- Inner half of a toy robot's right arm. It carries the arm in the torso and takes its drive. 200,000 a year.
- Datum: shoulder axis; the plane where the arm's halves meet is 0, toward the torso is positive.
- Torso: flat pad at 9.7 mm, bearing bore 11.8 mm across with a 0.5 mm chamfer at its mouth, ending at 17.3.
- Drive lever inside it, face at 17.45: a round nose, 7.8 across, with a fore-and-aft ridge 3.9 above that face, flanks 35 degrees; centre hole 4.8. It swings the arm 17 degrees each way, but must let go of a forced arm and find its place again.
- Hand's flange, 23.4 x 1.2 mm on a 22 mm neck, trapped 39.3 mm along the forearm's axis, which passes 15.2 below the shoulder and rises 5.3 degrees forward.
- A 4.5 N spring, 5.8 mm outside, presses the lever on; a washer at 23.55 and a 2.2 x 9.5 screw hold it.
- Outer half, back and up from the axis: screw bosses at (5.3, 6.4) and (-26.3, -12.8), a 2 mm peg, 3 long, at (-4.6, -5.5).
- A 90 N sideways pull, 58 mm from the axis.

The arm needs a journal, and I mould it in one with the ABS half, which saves a joint at the most loaded spot. It is about 11.5 mm across and runs directly in the torso's bore.

Its end has a V that matches the lever's ridge. The spring keeps them seated; a forced arm makes the ridge climb out, and the slopes bring it back. The journal stops 0.25 mm short of the lever's face, so the lever bears in the V alone. A 4.4 mm spigot passes through lever and spring and takes the screw.

The journal is hollow, 7 mm inside, to keep the wall near 2.3 mm. The pull makes 90 x 58 / 129 = 40 MPa there, about where ABS yields. A chamfer eases the root, and a hub with two ribs spreads the load into the drum.

The screw heads sink into 4.7 mm wells, and a groove at the wrist takes the hand's flange. The neck at the elbow is 12 mm across, because the pull bends and twists it from 49 mm away. A 9 mm neck would see about 90 x 49 / 72 = 61 MPa, even if the two halves held as one, and yield at 60 N at best. At 12 mm it is 90 x 49 / 170 = 26 MPa, but again only if the halves hold as one, and screws alone don't see to that. So the seam is closed with ABS solvent cement round drum, neck and forearm, and the screws clamp it while it sets. The cement is kept off the screw bosses and stops 3 mm short of the polycarbonate hand, since it can craze both. The arm can't be opened again. I ask the outer half's designer for the same 12 mm neck; the 26 MPa holds only with it.

The part in CadQuery (millimetres):

```python
"""Right inner arm. Drawn as the left one, with the torso toward -x, and mirrored at the end.

The origin is on the shoulder axis, in the plane where the halves meet. Only SHOULDER_FACE, SLEEVE_END and ARM_X count from the robot's middle.
"""

import math
import cadquery as cq

THIN = 1.4
RIB = 1.2
DRAFT = 0.7
PLAY = 0.15  # a side, between mouldings that slip together
PILOT = 1.7
CLEAR_HOLE = 2.5
WELL_D = 4.7
PIN_D = 2.0
SHOULDER_FACE = 35
SLEEVE_END = 27.4
ARM_X, ARM_REST = 44.7, 5.3  # the plane in which the halves meet; the forearm's rise at mid swing
DRUM_R = 12.6
JOURNAL_D, JOURNAL_CORE, DRUM_SCREW_AT, DOWEL_AT, ARM_FLOOR = 11.5, 7, 8.3, 7.2, 3
FOREARM_DROP, NECK_D, NECK_AT = 15.2, 12, 10  # the outer half needs the same neck, and the seam is cemented, so that both bend as one
FOREARM = [(7, 5.2), (20, 9.8), (36, 13.2), (40, 12.9), (43, 12)]  # distance ahead of the shoulder, radius
ARM_SCREW_AT, CUFF_LINE = 25, 36
HAND_R = 11
HAND_FLANGE = 11.7
HAND_BACK = 39.3
LEVER_T = 2.2
RIDGE_D, RIDGE_ANGLE, RIDGE_SINK, SPIGOT_D = 7.8, 35, 1.2, 4.4
RIDGE_RISE = RIDGE_D / 2 * math.tan(math.radians(RIDGE_ANGLE))
ARM_SPRING_L = 5.1
ARM_SPRING_SINK = 1.2


def polar(r, angle):
    return (r * math.cos(math.radians(angle)), r * math.sin(math.radians(angle)))


def peg(at, d, start, end, draft=DRAFT):
    """A round boss or core pin along x, d across at its end and wider toward its start."""
    length = abs(end - start)
    root = d / 2 + length * math.tan(math.radians(draft))
    way = cq.Vector(math.copysign(1, end - start), 0, 0)
    return cq.Workplane(obj=cq.Solid.makeCone(root, d / 2, length, cq.Vector(start, *at), way))


# local x is the radius, local y the distance along the forearm
FOREARM_AXIS = cq.Plane(
    origin=(0, *polar(FOREARM_DROP, 270 - ARM_REST)),
    xDir=(0, *polar(1, 90 - ARM_REST)),
    normal=(1, 0, 0),
)
ARM_SCREW = FOREARM_AXIS.toWorldCoords((0, ARM_SCREW_AT)).toTuple()[1:]
DRUM_IN = SHOULDER_FACE + PLAY - ARM_X
LEVER_FACE = SLEEVE_END - PLAY - ARM_X
JOURNAL_FLOOR = LEVER_FACE + RIDGE_SINK + RIDGE_RISE + THIN
SPIGOT_END = LEVER_FACE - LEVER_T + ARM_SPRING_SINK - ARM_SPRING_L
DRUM_SCREW, DOWEL = polar(DRUM_SCREW_AT, 50), polar(DOWEL_AT, 230)


def forearm(wall):
    elbow, waist, cuff, taper, wrist = ((r - wall, s) for s, r in FOREARM)
    elbow = (elbow[0] + 0.4 * wall, elbow[1] + wall)
    outline = cq.Workplane(FOREARM_AXIS).moveTo(0, elbow[1] - 0.3).lineTo(*elbow)
    if wall < THIN:
        outline = (
            outline.spline([waist, cuff, taper, wrist], includeCurrent=True)
            .lineTo(0, wrist[1])
            .close()
        )
    else:  # a wall closes the room at the wrist
        outline = (
            outline.spline([waist, cuff], includeCurrent=True)
            .lineTo(cuff[0], HAND_BACK - THIN - 0.3)
            .lineTo(1, HAND_BACK - THIN)
            .lineTo(0, HAND_BACK - THIN)
            .close()
        )
    body = outline.revolve(180, (0, 0, 0), (0, 1, 0))
    if wall:
        return body

    cuff_groove = (
        cq.Workplane(FOREARM_AXIS)
        .moveTo(cuff[0] + 0.12, CUFF_LINE)
        .circle(0.4)
        .revolve(180, (0, 0, 0), (0, 1, 0))
    )
    # the elbow is the smallest round edge
    return body.edges(cq.selectors.RadiusNthSelector(0)).fillet(2).cut(cuff_groove)


def drum(wall):
    blank = cq.Solid.makeCone(
        DRUM_R - wall, DRUM_R - 0.5 - wall, -DRUM_IN - wall, cq.Vector(0, 0, 0), cq.Vector(-1, 0, 0)
    )
    return cq.Workplane(obj=blank).faces("<X").edges().fillet(1.8 - wall)


def arm_half():
    """The inner half of the left arm."""
    neck = FOREARM_AXIS.toWorldCoords((0, NECK_AT))
    neck_axis = cq.Plane(origin=(0, 0, 0), xDir=cq.Vector(-1, 0, 0).cross(neck), normal=(1, 0, 0))
    neck_half = (
        cq.Workplane(neck_axis)
        .moveTo(0, DRUM_R - 2)
        .rect(NECK_D / 2, neck.Length - DRUM_R, centered=False)
        .revolve(180, (0, 0, 0), (0, 1, 0))
    )
    wrist, groove = FOREARM[-1][0], HAND_BACK + RIB + PLAY  # the hand's seat and the groove for its flange
    seat = (
        cq.Workplane(FOREARM_AXIS)
        .polyline([
            (0, HAND_BACK - 0.35),
            (1, HAND_BACK - 0.35),
            (HAND_FLANGE + PLAY, HAND_BACK),
            (HAND_FLANGE + PLAY, groove),
            (HAND_R + PLAY, groove + 0.04),
            (HAND_R + PLAY, wrist + 1),
            (0, wrist + 1),
        ])
        .close()
        .revolve(180, (0, 0, 0), (0, 1, 0))
    )
    return (
        drum(0)
        .union(forearm(0))
        .union(neck_half)
        .cut(drum(THIN))
        .cut(forearm(THIN))
        .cut(seat)
    )


def ridge(d, at):
    """A round nose that rises from x = at to a ridge along y."""
    eaves = at + RIDGE_SINK
    roof = (
        cq.Workplane("ZX")
        .polyline([
            (RIDGE_D, at - 3),
            (RIDGE_D, eaves - RIDGE_RISE),
            (0, eaves + RIDGE_RISE),
            (-RIDGE_D, eaves - RIDGE_RISE),
            (-RIDGE_D, at - 3),
        ])
        .close()
        .extrude(RIDGE_D, both=True)
    )
    return (
        cq.Workplane("YZ", origin=(at - 0.1, 0, 0))
        .circle(d / 2)
        .extrude(RIDGE_SINK + RIDGE_RISE + 1.1)
        .intersect(roof)
    )


def make_left_inner_arm():
    half = arm_half()
    # journal, with the V for the lever's ridge and a spigot for its spring
    half = (
        half.union(peg((0, 0), JOURNAL_D - 0.1, DRUM_IN + 0.2, LEVER_FACE + 0.25, 0.55))  # short of the lever, which bears in the V alone
        .union(peg((0, 0), JOURNAL_D, DRUM_IN + 0.1, DRUM_IN - 0.45, 45))  # eases the root
        .cut(ridge(RIDGE_D + 0.25, LEVER_FACE))
        .union(peg((0, 0), SPIGOT_D, JOURNAL_FLOOR - 1, SPIGOT_END, 0.55))
    )
    # a hub and two ribs lead its load into the drum
    ribs = (
        cq.Workplane("YZ", origin=(DRUM_IN, 0, 0))
        .rect(2 * DRUM_R, 1.4)
        .extrude(-3 - DRUM_IN, taper=DRAFT)
        .intersect(drum(THIN / 2))
    )
    half = half.union(peg((0, 0), JOURNAL_CORE + 3.6, DRUM_IN + THIN - 0.2, -3)).union(ribs)
    for at, inside in ((ARM_SCREW, forearm(THIN / 2)), (DRUM_SCREW, drum(THIN / 2))):  # screw wells
        half = (
            half.union(peg(at, WELL_D + 2 * RIB, -15, 0).intersect(inside))
            .cut(peg(at, WELL_D, -14, -ARM_FLOOR, 0.55))
            .cut(cq.Workplane("YZ", origin=(-4, *at)).circle(CLEAR_HOLE / 2).extrude(5))
        )
    # dowel hole, with a chamfer at its mouth
    half = (
        half.union(peg(DOWEL, 4.4, DRUM_IN + THIN - 0.2, 0))
        .cut(peg(DOWEL, PIN_D + 0.1, 0.1, -6, 0.55))
        .cut(peg(DOWEL, PIN_D + 0.1, 0.1, -0.35, 45))
    )
    # the journal's core and the pilot hole in the spigot
    return (
        half.cut(peg((0, 0), JOURNAL_CORE, 0.1, JOURNAL_FLOOR))
        .cut(peg((0, 0), PILOT - 0.1, SPIGOT_END - 0.1, JOURNAL_FLOOR + 0.5, 0.55))
    )


part = make_left_inner_arm()

result = part.mirror("YZ")
```
